We need the main fin pack of a fanless processor cooler, 100,000 a year. Together with smaller packs beside it, it gives 205 W to 12 l/s of air at 35 °C, blown along x.

Datum: the centre of the base's top face, on which the pack is soldered. Room is 110 mm along x and 60 mm up. Across, it must end within y = ±22.6, where the heat pipes start to bend.

Four 6 mm pipes cross the pack along y and are soldered in it, at (x, z) = (-34, 41), (-16, 26), (16, 44.5) and (34, 23). They are slid in from the front and back. Their other legs lie on the base under the pack, within x = ±19, and stand 3 mm above it.

A 72 x 44 mm label goes on top. The pack must hold together by itself until it is soldered.

Thin aluminium sheet gives the most area for its mass. Here 22 fins of 1050, 0.4 mm thick at 2.04 mm pitch, make a pack 44.9 mm wide, 106 long and 59.2 high. A progressive die stamps, folds and locks them, and nickel plating lets solder wet them.

Each fin's top and bottom edges are folded over to the next fin. The folds set the pitch, keep the air in its channel, and give a foot for solder and a flat top for the label. Dovetail tongues at x = ±32.6 lock fin to fin.

Every pipe hole is 6.2 mm with a collar that reaches the next fin, so the pipe is soldered over the full 2.04 mm pitch and not only at the 0.4 mm edge. A 2.2 mm hole above each collar lets solder paste in. An arch 40 mm wide and 3.1 mm high straddles the lower legs, with 0.1 mm for solder.

The part in FreeCAD (millimetres):

```python
"""Centre fins. z = 0 is the top of the base, but y = 0 is the pack's front: the brief's datum lies at y = 22.44."""

import math
import FreeCAD as App
import Part
from FreeCAD import Vector

HEIGHT = 64
LEFT, RIGHT = -1, 1
BASE_T = 4.5
BLOCK_PROUD = 0.3
SOLDER_GAP = 0.1
FIN_T, PITCH, FOLD_R = 0.4, 2.04, 0.25
FIN_H = HEIGHT - BASE_T - BLOCK_PROUD
CENTRE_FINS = 22
CENTRE_L, FIN_R = 106, 2.5
NICK_ZS, NICK_R, NICK_DEPTH = (9, 50.5), 1, 0.5  # in the centre fins' ends, where the die's cuts meet
FOOT_SETBACK = 1
OUTER_LOCK_X = 32.6
LOCK_EYE = 0.9
LOCK_NECK, LOCK_HEAD, LOCK_REACH, LOCK_SEAM = 3, 4, 1.2, 0.08
PIPE_HOLE_D = 6.2
SOLDER_NOTCH_W = 2.2
SOLDER_HOLE_UP = 6.1  # the centre fins take their solder paste through a hole over each collar
PIPES = {"A": (-34, 41), "B": (-16, 26), "C": (16, 44.5), "D": (34, 23)}  # x, z
PIPE_D = 6
ARCH_L, ARCH_H = 40, PIPE_D / 2 + SOLDER_GAP  # the centre fins straddle the legs


def fold(x0, x1, z, gaps=()):
    """A folded edge from x0 to x1, as the lines that are left between its gaps (x, width)."""
    stops = sorted([x0, x1, *[x + way * width / 2 for x, width in gaps for way in (-1, 1) if x0 < x < x1]])
    return [((a, z), (b, z)) for a, b in zip(stops[::2], stops[1::2])]


def rods(points, radius, length):
    """Cylinders along y from the front, one at each of the points (x, z)."""
    return [Part.makeCylinder(radius, length, Vector(x, 0, z), Vector(0, 1, 0)) for x, z in points]


def round_topped(length, low, high, radius):
    """A sheet from low to high, centred on x = 0, with its two upper corners rounded."""
    sheet = Part.makeBox(length, FIN_T, high - low, Vector(-length / 2, 0, low))
    corners = [
        edge for edge in sheet.Edges
        if abs(edge.Curve.Direction.y) > 0.9 and edge.CenterOfMass.z > (low + high) / 2
    ]
    return sheet.makeFillet(radius, corners)


def centre_fin():
    """A fin's plate, its fold lines, x of its locks, centres of its collars."""
    end, locks, collars = CENTRE_L / 2, [-OUTER_LOCK_X, OUTER_LOCK_X], list(PIPES.values())
    eyes = [(x, LOCK_EYE) for x in locks]
    nicks = [(way * (end + NICK_R - NICK_DEPTH), z) for way in (LEFT, RIGHT) for z in NICK_ZS]
    solder_holes = [(x, z + SOLDER_HOLE_UP) for x, z in collars]
    legs = round_topped(ARCH_L, -ARCH_H, ARCH_H, FOOT_SETBACK)
    plate = round_topped(CENTRE_L, 0, FIN_H, FIN_R).cut(
        [legs] + rods(nicks, NICK_R, FIN_T) + rods(solder_holes, SOLDER_NOTCH_W / 2, FIN_T)
    )
    arch, inner, outer = ARCH_L / 2 - FOOT_SETBACK, ARCH_L / 2 + FOOT_SETBACK, end - FOOT_SETBACK
    folds = fold(FIN_R - end, end - FIN_R, FIN_H, eyes) + fold(-outer, -inner, 0, eyes) + fold(inner, outer, 0, eyes) + fold(-arch, arch, ARCH_H)
    return plate, folds, locks, collars


def lock_seam():
    """The seam round a lock: a fold's dovetail tongue reaches over the next fin's edge and lies in a socket of its fold."""
    neck, head = LOCK_NECK / 2, LOCK_HEAD / 2
    tongue = [(neck, 0), (head, LOCK_REACH), (-head, LOCK_REACH), (-neck, 0)]
    socket = [(-neck - LOCK_SEAM, 0), (-head - LOCK_SEAM, LOCK_REACH + LOCK_SEAM),
              (head + LOCK_SEAM, LOCK_REACH + LOCK_SEAM), (neck + LOCK_SEAM, 0)]
    outline = socket + tongue + socket[:1]
    wire = Part.makePolygon([Vector(x, y, 0) for x, y in outline])
    return Part.Face(wire).extrude(Vector(0, 0, -FIN_T))


def copies(body, points):
    """The body, repeated at each of the points."""
    return [body.translated(Vector(*point)) for point in points]


plate, folds, locks, collars = centre_fin()
count = CENTRE_FINS

planes, depth = [n * PITCH for n in range(count)], count * PITCH

folded = rods(collars, PIPE_HOLE_D / 2 + FIN_T, depth)
for (x0, z), (x1, _) in folds:
    low = z - FIN_T if z == FIN_H else z
    folded.append(Part.makeBox(x1 - x0, depth, FIN_T, Vector(x0, 0, low)))

plates = copies(plate, [(0, y, 0) for y in planes])
stack = plates[0].multiFuse(plates[1:] + folded).removeSplitter()

# the pipe holes, through the plates and their collars
stack = stack.cut(rods(collars, PIPE_HOLE_D / 2, depth))

for (x0, z), (x1, _) in folds:
    if z == FIN_H:  # the outside radius of a top fold
        bulge = FOLD_R * (1 - math.sqrt(0.5))
        top, middle, side = Vector(0, FOLD_R, 0), Vector(0, bulge, -bulge), Vector(0, 0, -FOLD_R)
        wire = Part.Wire([
            Part.Arc(top, middle, side).toShape(),
            Part.makeLine(side, Vector(0, 0, 0)),
            Part.makeLine(Vector(0, 0, 0), top),
        ])
        corner = Part.Face(wire).extrude(Vector(x1 - x0, 0, 0))
        stack = stack.cut(copies(corner, [(x0, y, FIN_H) for y in planes]))

# the locks of the top folds; the foot folds lock alike, but their seams are not drawn
stack = stack.cut(copies(lock_seam(), [(x, y, FIN_H) for x in locks for y in planes[1:]]))

result = stack
Part.show(result)
```
